A robot's cable hose has to be anchored just in front of a cheek of its turret, and this part carries the hose's clamp there. Take the cheek's front edge and the lower of its two screw holes as datum. The cheek is 18 mm thick, with 9 mm holes for M8 × 30 screws put in from outside, 46 mm behind the edge and 0 and 51 mm up. The part lies on the inner face, in a recess that runs from 28 mm below to 112 mm above the datum. The clamp goes on its inner side, centred 26 mm in front of the edge and 52 mm up; it is 44 mm wide and 114 mm tall, with M6 × 12 screws 45 mm above and below its centre and feet 3 mm thick. Allow 200 N of hose pull in any direction, in daily washing. Yearly need: 300.

Both sets of screws end in this part, so threads decide its thickness. An M8 × 30 through the 18 mm cheek leaves 12 mm, and a 12 mm plate uses all of it, 1.5 times the diameter. No nuts are needed in the recess.

Strength is no issue. A pull of 200 N square to the plate and away from the cheek is held only by the M8 screws, 72 mm behind the clamp's centre. That gives 14.4 N m, or about 7 MPa in the 84 × 12 mm that their holes leave of the plate.

The plate is 110 × 126 mm, laser-cut from S235, with four tapped holes. It reaches 48 mm in front of the cheek, level with the clamp's outer edge, and 62 mm behind the cheek's edge to take in the screws. The upper rear corner is cut away, since nothing is fastened there. Flat plate needs no bending; it is tumbled and painted.

The model, in FreeCAD:

```python
"""Hose bracket.

x runs to the rear and y up; the brief's datum, the cheek's front edge and the lower screw hole, is at x = -112, y = 436.
The clamp sits on the face at z = 0, and the face at z = 12 lies on the cheek.
"""

import FreeCAD as App
import Part
from FreeCAD import Vector

BRACKET_BOLTS = 8, [(-66, 436), (-66, 487)]
CLAMP_SPAN = 45

BRACKET, TURRET_CLAMP = 12, (-138, 488)
TURRET_CLAMP_BOLTS = 6, [(TURRET_CLAMP[0], TURRET_CLAMP[1] + dz) for dz in (-CLAMP_SPAN, CLAMP_SPAN)]
OUTLINE = [(-160, 420), (-50, 420), (-50, 512), (-116, 546), (-160, 546)]
CORNER_RADIUS = 6

outline = Part.makePolygon([Vector(x, y, 0) for x, y in OUTLINE + OUTLINE[:1]])
plate = Part.Face(outline).extrude(Vector(0, 0, BRACKET))
corners = [e for e in plate.Edges if e.BoundBox.ZLength > BRACKET / 2]
plate = plate.makeFillet(CORNER_RADIUS, corners)

holes = [
    Part.makeCylinder(d / 2, BRACKET + 2, Vector(x, y, -1))
    for d, points in (BRACKET_BOLTS, TURRET_CLAMP_BOLTS)
    for x, y in points
]

result = plate.cut(holes)
Part.show(result)
```
